Closing plate between a servo motor and its encoder. Datum: front joint face z = 0, z forward.
- In front: bearing bore 28.02 mm. A wave spring, 21.5 to 27.5 mm across, must be backed at z = +2.5 and pushes with 100 N.
- An 8 mm shaft turns through the middle.
- Four M3 screws at (±26.0, ±15.9) clamp the plate. Their heads, 5.5 × 3 mm, must not stand above the rear joint face.
- Behind: a cover with a 53 mm bore, sealed to IP43 by an O-ring 50 × 1.5 and lifted off for service. Its four M3 screws pass at (±15.9, ±25.4).
- The encoder's base, 46.7 mm across with pads to 47.06 mm, must be centred on the rear face. It takes M2.5 screws at (±19, 0), and a shield lug an M3 screw at (0, 19.5).
- Outline: 60 mm square with 10 mm corner notches.
- 20,000 a year; straight-opening tools only.

Three things must be coaxial here: bearing bore, encoder and cover. I give the plate a turned face for each and cast the rest in A380.

In front, a nose of 27.98 mm and 2.5 mm long enters the bearing bore and backs the spring. Behind, a rim 4.5 mm long does two jobs. Its 47 mm inside centres the encoder base, whose pads are crushed slightly, and its 52.9 mm outside centres the cover. The O-ring groove in the rim has a 50.6 mm root, which squeezes the 1.5 mm cord to 1.2 mm, a fifth.

The plate is 5 mm thick so that the screw heads fit in pockets 3.3 mm deep with 1.7 mm of metal under them. The pockets are 6 mm wide and leave only 0.7 mm of wall at the plate's edge, which is the weak spot. Pockets from the front thin the web to 2.5 mm between the screw bosses. Two notches in opposite corners take a blade to lift the cover off its seal.

The model, in FreeCAD:

```python
"""Encoder plate."""

import FreeCAD as App
import Part
from FreeCAD import Vector
import math

SIDE = 60
LOBE = 40  # width of each flat between two corner notches
LOBE_R = 2
NOTCH_R = 3.5
HOUSING_L = 48.5
BRACKET_L = 14.5
PLATE_T = 5
BRACKET_AT = -HOUSING_L
PLATE_AT = BRACKET_AT - BRACKET_L
DRAFT = 0.5
LEAN = math.tan(math.radians(DRAFT))
STOCK = 0.5  # on the cast faces that are machined
LEAD_IN = 0.4
CAST_R = 0.8  # inside corners of the castings
SCREW_PCD, SCREW_SKEW = 60, 32
M3_CLEAR, M3_POCKET = 3.4, 6  # ISO 273 medium, DIN 74-2 form K
TIE_SINK = 3.3
TIE_PCD, TIE_SKEW = 61, 31.5  # the four screws that clamp the plate
QUADRANTS = ((1, 1), (-1, 1), (-1, -1), (1, -1))
TIE_SPOTS = [(s * TIE_PCD / 2 * math.cos(math.radians(TIE_SKEW)), t * TIE_PCD / 2 * math.sin(math.radians(TIE_SKEW))) for s, t in QUADRANTS]
COVER_SPOTS = [(t * SCREW_PCD / 2 * math.sin(math.radians(SCREW_SKEW)), s * SCREW_PCD / 2 * math.cos(math.radians(SCREW_SKEW))) for s, t in QUADRANTS]
REAR_OD = 28
REAR_W = 8
REAR_AT = -51  # front face of the bearing ahead of the plate; like PLATE_AT, measured from the motor's mounting face
WAVE_GAP = 1.5
PLAY = 0.05
NOSE_D, NOSE_L = REAR_OD - 0.02, REAR_AT - REAR_W - WAVE_GAP - PLATE_AT  # the plate's spigot in the bearing bore
PLATE_INSET, PLATE_WEB, PLATE_HOLE = 0.25, 2.5, 9
COVER_BORE, RIM_ID, RIM_L = 53, 47, 4.5
RIM_OD = COVER_BORE - 2 * PLAY
SEAL_ROOT = 50.6
SEAL_GROOVE = 2
SEAL_AT = 2.2
PRY_W, PRY_DEPTH, PRY_R, PRY_ANGLES = 5, 1.2, 27.8, (45, 225)  # a blade in these notches lifts the cover
SHIELD_SPOT = (0, 19.5)
FIX_R = 19
BASE_SPOTS = [(FIX_R, 0), (-FIX_R, 0)]


def turned(*points):
    """The solid of revolution about z of an outline of (r, z)."""
    outline = [Vector(r, 0, z) for r, z in points]
    face = Part.Face(Part.makePolygon(outline + outline[:1]))
    return face.revolve(Vector(0, 0, 0), Vector(0, 0, 1), 360)


def bored(d, depth, x=0, y=0):
    """A hole from z = 0 downward."""
    return Part.makeCylinder(d / 2, depth, Vector(x, y, -depth))


def rounded(corners):
    """A closed wire with right-angled corners of (x, y, radius)."""
    points = [Vector(x, y, 0) for x, y, r in corners]
    arcs = []
    for i, (x, y, r) in enumerate(corners):
        p = points[i]
        back = (points[i - 1] - p).normalize()
        ahead = (points[(i + 1) % len(points)] - p).normalize()
        middle = p + (back + ahead) * (r * (1 - math.sqrt(0.5)))
        arcs.append(Part.Arc(p + back * r, middle, p + ahead * r))
    edges = []
    for arc, following in zip(arcs, arcs[1:] + arcs[:1]):
        edges.append(arc.toShape())
        edges.append(Part.LineSegment(arc.EndPoint, following.StartPoint).toShape())
    return Part.Wire(edges)


def drafted(section, *levels):
    """The solid between two levels of (z, inset) of a section."""
    wires = []
    for z, inset in levels:
        wire = section(inset)
        wire.translate(Vector(0, 0, z))
        wires.append(wire)
    return Part.makeLoft(wires, True, True)


def body_section(inset):
    """The square with its four corner notches."""
    a, b = SIDE / 2 - inset, LOBE / 2 - inset
    quarter = [(a, b, LOBE_R - inset), (b, b, NOTCH_R + inset), (b, a, LOBE_R - inset)]
    return rounded(quarter + [(-y, x, r) for x, y, r in quarter]
                   + [(-x, -y, r) for x, y, r in quarter] + [(y, -x, r) for x, y, r in quarter])


def body_length(front, rear, inset):
    """A drafted length of the body, narrowing toward the rear; inset is taken at z = 0."""
    return drafted(body_section, (rear, inset - rear * LEAN), (front, inset - front * LEAN))


def pocket_section(inset):
    """The ring sector between two screw bosses, with rounded corners."""
    inner, outer, side, r = 16.5 + inset, 25 - inset, 6.5 / 2 + inset, 2 - inset

    def corner(radius, way):
        """Three points of the arc from the boss's side to the circle of this radius."""
        y = side + r
        centre = Vector(math.sqrt((radius - way * r) ** 2 - y ** 2), y, 0)
        down = Vector(0, -1, 0)
        out = Vector(centre).normalize() * way
        return [centre + d * r for d in (down, (down + out).normalize(), out)]

    a, b = corner(outer, 1), corner(inner, -1)
    a2, b2 = [[Vector(p.y, p.x, 0) for p in points] for points in (a, b)]
    diagonal = Vector(math.sqrt(0.5), math.sqrt(0.5), 0)
    curves = [
        Part.LineSegment(b[0], a[0]),
        Part.Arc(a[0], a[1], a[2]),
        Part.Arc(a[2], diagonal * outer, a2[2]),
        Part.Arc(a2[2], a2[1], a2[0]),
        Part.LineSegment(a2[0], b2[0]),
        Part.Arc(b2[0], b2[1], b2[2]),
        Part.Arc(b2[2], diagonal * inner, b[2]),
        Part.Arc(b[2], b[1], b[0]),
    ]
    return Part.Wire([curve.toShape() for curve in curves])


def pry_section(inset):
    """The rounded rectangle of a pry notch on +x."""
    x1, x2, y, r = PRY_R + inset, PRY_R + 8 - inset, PRY_W / 2 - inset, CAST_R - inset
    return rounded([(x1, -y, r), (x2, -y, r), (x2, y, r), (x1, y, r)])


def plate_casting():
    back, rim_end, web = -PLATE_T - STOCK, -PLATE_T - RIM_L - STOCK, PLATE_WEB - PLATE_T
    slope = math.tan(math.radians(5))
    p = body_length(STOCK, back, PLATE_INSET)
    p = p.fuse(turned((0, STOCK), (14.55, STOCK), (14.45, NOSE_L + STOCK), (0, NOSE_L + STOCK)))
    p = p.fuse(turned((22.95, back), (27, back), (26.85, rim_end), (23.2, rim_end))).removeSplitter()
    p = p.makeFillet(STOCK, [e for e in p.Edges if len(e.Vertexes) == 1 and back - PLAY < e.CenterOfMass.z < STOCK + PLAY])
    # Relief for the inner ring, the shaft's hole and a recess behind it
    p = p.cut(turned((0, NOSE_L + 1), (10.6, NOSE_L + 1), (10.2, web + 1.5), (9.2, web + 0.5), (4, web + 0.5), (3.8, STOCK - PLATE_T), (15, STOCK - PLATE_T),
                     (15.5, back), (0, back)))
    # Pockets between the screw bosses
    pocket = drafted(pocket_section, (web, (STOCK - web) * slope), (STOCK, 0))
    pocket = pocket.makeFillet(CAST_R, [e for e in pocket.Edges if e.CenterOfMass.z < web + PLAY])
    for angle in (0, 90, 180, 270):
        p = p.cut(pocket.rotated(Vector(0, 0, 0), Vector(0, 0, 1), angle))
    # Pry notches in two opposite corners
    notch = drafted(pry_section, (back, 0), (back + PRY_DEPTH + STOCK, (PRY_DEPTH + STOCK) * slope))
    for angle in PRY_ANGLES:
        p = p.cut(notch.rotated(Vector(0, 0, 0), Vector(0, 0, 1), angle))
    return p


nose, rim, root, pilot, end, c = NOSE_D / 2, RIM_OD / 2, SEAL_ROOT / 2, RIM_ID / 2, -PLATE_T - RIM_L, LEAD_IN
near, far = -PLATE_T - SEAL_AT + SEAL_GROOVE / 2, -PLATE_T - SEAL_AT - SEAL_GROOVE / 2
p = plate_casting()
p = p.cut(turned((0, 4), (40, 4), (40, 0), (nose, 0), (nose, NOSE_L - c), (nose - c, NOSE_L), (0, NOSE_L)))
# The cover's spigot with its O-ring groove, and the encoder's pilot
p = p.cut(turned((0, -12), (40, -12), (40, -PLATE_T), (rim, -PLATE_T), (rim, near), (root, near), (root, far), (rim, far), (rim, end + c),
                 (rim - c, end), (pilot + c, end), (pilot, end + c), (pilot, -PLATE_T), (0, -PLATE_T)))
p = p.cut(bored(PLATE_HOLE, PLATE_T))
for x, y in TIE_SPOTS:
    p = p.cut(bored(M3_CLEAR, PLATE_T, x, y))
    p = p.cut(Part.makeCylinder(M3_POCKET / 2, TIE_SINK, Vector(x, y, -PLATE_T)))
for x, y in COVER_SPOTS:
    p = p.cut(bored(M3_CLEAR, PLATE_T, x, y))
for x, y in BASE_SPOTS:
    p = p.cut(bored(2.5, PLATE_T, x, y))
p = p.cut(bored(3, PLATE_T, *SHIELD_SPOT))

result = p.removeSplitter()
Part.show(result)
```
